Six supports in a row carry one long rocking shaft, and the plates they sit on are welded, so their openings will be out of line by up to 1.5 mm. Design the support so that the shaft still turns freely.

The shaft is 79.85 mm in diameter and runs in a bronze bush, 85 mm outside and 30 mm long. Each plate is 20 mm thick with a 92 mm opening around the shaft. It offers a flat face that can be tapped, out to 105 mm from the axis in two directions 120 degrees apart. A beam's wall lies 66 mm from the axis on one side, and a bar passes 60 mm below it. Of the two directions, one points away from the beam and 15 degrees below level, the other upward and 15 degrees toward the beam.

The shaft rocks through 70 degrees at a few degrees a second. The hardest-worked support takes 12 kN across the shaft. Make 720 a year.

Boring six welded plates in line over almost four metres is not practical, so the bearing seat is a separate piece that is set to the shaft and then tightened. It is laser-cut from 25 mm S355, and its seat is bored to 85 mm for the bush.

Two ears point where the plate has room. Each has a 20 mm hole, 80 mm from the axis, for an M16 bolt. That gives 2 mm of float in every direction, more than the 1.5 mm expected. Once tight, the joint holds by friction: at about 80 kN and a coefficient of 0.15, each bolt holds 12 kN. The shaft's axis lies 40 mm off the line between the bolts, so in the worst direction the load of 12 kN puts 8 kN on one of them, a margin of 1.5.

The body's radius is 56 mm. It clears the beam by 10 mm and the bar by 4, and leaves 13.5 mm of wall around the bush. The load on the bush is 12 kN over 80 x 30 mm, or 5 MPa.

CAD program (FreeCAD, mm):

```python
"""Rocker housing, drawn with its ears evenly about x.

With the beam toward -x and the bar toward -y, it is fitted turned 45 degrees anticlockwise.
"""

import math
import FreeCAD as App
import Part
from FreeCAD import Vector

ROCKER_D = 80
HOUSING = (56, 25)
HOUSING_EAR = 20
HOUSING_BOLT_R = 80
HOUSING_EARS = (-60, 60)
ROCKER_BUSH = (ROCKER_D, 85, 30)


def polar(r, degrees, centre=Vector(0, 0, 0)):
    return centre + Vector(r * math.cos(math.radians(degrees)), r * math.sin(math.radians(degrees)), 0)


def outline():
    """The housing's outline: a round and two ears, joined by their tangents."""
    r0, r1 = HOUSING[0], HOUSING_EAR
    lean = math.degrees(math.acos((r0 - r1) / HOUSING_BOLT_R))
    low, high = HOUSING_EARS
    ear_low, ear_high = polar(HOUSING_BOLT_R, low), polar(HOUSING_BOLT_R, high)

    # the ears' inner tangents meet on the x axis
    notch = Vector(r0 / math.cos(math.radians(high - lean)), 0, 0)
    a, b = polar(r1, high - lean, ear_high), polar(r1, high + lean, ear_high)
    c, d = polar(r0, high + lean), polar(r0, low - lean)
    e, f = polar(r1, low - lean, ear_low), polar(r1, low + lean, ear_low)
    curves = [
        Part.LineSegment(notch, a),
        Part.Arc(a, polar(r1, high, ear_high), b),
        Part.LineSegment(b, c),
        Part.Arc(c, polar(r0, 180), d),
        Part.LineSegment(d, e),
        Part.Arc(e, polar(r1, low, ear_low), f),
        Part.LineSegment(f, notch),
    ]
    return Part.Face(Part.Wire([curve.toShape() for curve in curves]))


def pierce(shape, points, d):
    """Round holes through the housing."""
    for point in points:
        shape = shape.cut(Part.makeCylinder(d / 2, HOUSING[1] + 2, point - Vector(0, 0, 1)))
    return shape


part = outline().extrude(Vector(0, 0, HOUSING[1]))
part = pierce(part, [Vector(0, 0, 0)], ROCKER_BUSH[1])
part = pierce(part, [polar(HOUSING_BOLT_R, angle) for angle in HOUSING_EARS], 20)

result = part
Part.show(result)
```
